- One of two sprung undercarriage pieces, front and rear, that carry a vertical-landing drone of 40 kg.
- Datum: midway between two posts, on their lower faces, 164 above the ground.
- Posts: faces of 14 across by 35 lengthwise, centred 85 each side, each with two M6 threads 18 apart lengthwise.
- The two pieces sit 544 apart. Feet should stand at least 400 apart across and 600 lengthwise.
- Touch-down at 1.5 m/s on all four feet, on grass or gravel.
- A load box hangs 125 below the datum, so the stroke must stay under 39.
- Quantity: 120 a year.

The landing brings 45 J. With an estimated 32 mm of stroke the weight adds 13 J, so the feet together push with 2 x 58 / 0.032 = 3.6 kN, 0.9 kN each. A springy strip can take that with no joints or dampers.

It is 5 mm 7075-T6, laser-cut and bent four times. At the post's edge, 138 from where the foot bears, a width of 64 gives 465 MPa. The feet are swept 63 lengthwise for a longer stance, and that twist brings the combined stress to about 500, right at the yield of 503, so it needs a drop test. From there the strip narrows with its moment, to 58 at the knee and 16 at the foot, so the whole leg works as a spring. Between the posts it narrows to 48.

The legs slope at 60 degrees. The inside radius of 25 is five thicknesses, tight for this temper, so the first bends need checking for cracks.

CAD program (CadQuery, mm):

```python
"""Leg bow. Two legs in one strip, swept toward +Y; its top lies at z = 0."""

import math
import cadquery as cq

PLY = 4  # frames, bulkheads and loaded ribs
CLEAR = {3: 3.4, 4: 4.5, 5: 5.5, 6: 6.6}  # ISO 273 clearance holes
FRAME_X = 76
POST_T = 14
LEG_BOLTS = 18
LEG_SCREW = (6, 20)  # thread and length; class 10.9, tightened to 11 N m
LEG_TOP, LEG_T, LEG_FOOT_R, LEG_R = 164, 5, 5, 25  # bows of 7075 strip
LEG_W, LEG_PAD_W, LEG_KNEE_W, LEG_FOOT_W = 48, 64, 58, 16  # under the belly, round the screws, at the knee and at the foot
LEG_TRACK, LEG_KNEE, LEG_SLOPE, LEG_SWEEP = 484, 122, 60, 63

POST_X = FRAME_X + (PLY + POST_T) / 2
LEG_ANGLE = math.radians(LEG_SLOPE)
LEG_TURN = (LEG_R + LEG_T / 2) * math.tan(LEG_ANGLE / 2)  # from a bend's end to its corner, on the middle of the strip
LEG_ANKLE = LEG_KNEE + (LEG_TOP - LEG_T) / math.tan(LEG_ANGLE)
LEG_SHIN = (LEG_TOP - LEG_T) / math.sin(LEG_ANGLE) - 2 * LEG_TURN
LEG_ROWS = ((0, LEG_W), (POST_X - 30, LEG_W), (POST_X - POST_T / 2, LEG_PAD_W), (POST_X + POST_T / 2, LEG_PAD_W), (LEG_KNEE - LEG_TURN - 1, LEG_KNEE_W), (LEG_KNEE - LEG_TURN, LEG_KNEE_W))

r, knee, ankle, low = LEG_R + LEG_T / 2, LEG_KNEE - LEG_TURN, LEG_ANKLE + LEG_TURN, LEG_T / 2 - LEG_TOP
slope = cq.Vector(math.cos(LEG_ANGLE), 0, -math.sin(LEG_ANGLE))

top = (
    cq.Workplane("XY")
    .polyline([(x, way * width / 2) for way in (-1, 1) for x, width in LEG_ROWS[::-way]])
    .close()
    .extrude(-LEG_T)
    .pushPoints([(POST_X, y) for y in (-LEG_BOLTS / 2, LEG_BOLTS / 2)])
    .hole(CLEAR[LEG_SCREW[0]])
)
knee_bend = (
    cq.Workplane("YZ", origin=(knee, 0, -LEG_T / 2))
    .rect(LEG_KNEE_W, LEG_T)
    .revolve(LEG_SLOPE, (0, -r), (1, -r))
)
shin = (
    cq.Workplane(cq.Plane(cq.Vector(LEG_KNEE, 0, -LEG_T / 2) + slope * LEG_TURN, slope, slope.cross(cq.Vector(0, 1, 0))))
    .polyline([(0, -LEG_KNEE_W / 2), (LEG_SHIN, LEG_SWEEP - LEG_FOOT_W / 2), (LEG_SHIN, LEG_SWEEP + LEG_FOOT_W / 2), (0, LEG_KNEE_W / 2)])
    .close()
    .extrude(LEG_T / 2, both=True)
)
ankle_bend = (
    cq.Workplane("YZ", origin=(ankle, LEG_SWEEP, low))
    .rect(LEG_FOOT_W, LEG_T)
    .revolve(LEG_SLOPE, (0, r), (1, r))
)
foot = (
    cq.Workplane("XY", origin=(ankle, LEG_SWEEP, low))
    .box(LEG_TRACK / 2 - ankle, LEG_FOOT_W, LEG_T, centered=(False, True, True))
    .edges("|Z and >X")
    .fillet(LEG_FOOT_R)
)

leg = top.union(knee_bend).union(shin).union(ankle_bend).union(foot)
result = leg.mirror("YZ", union=True)
```
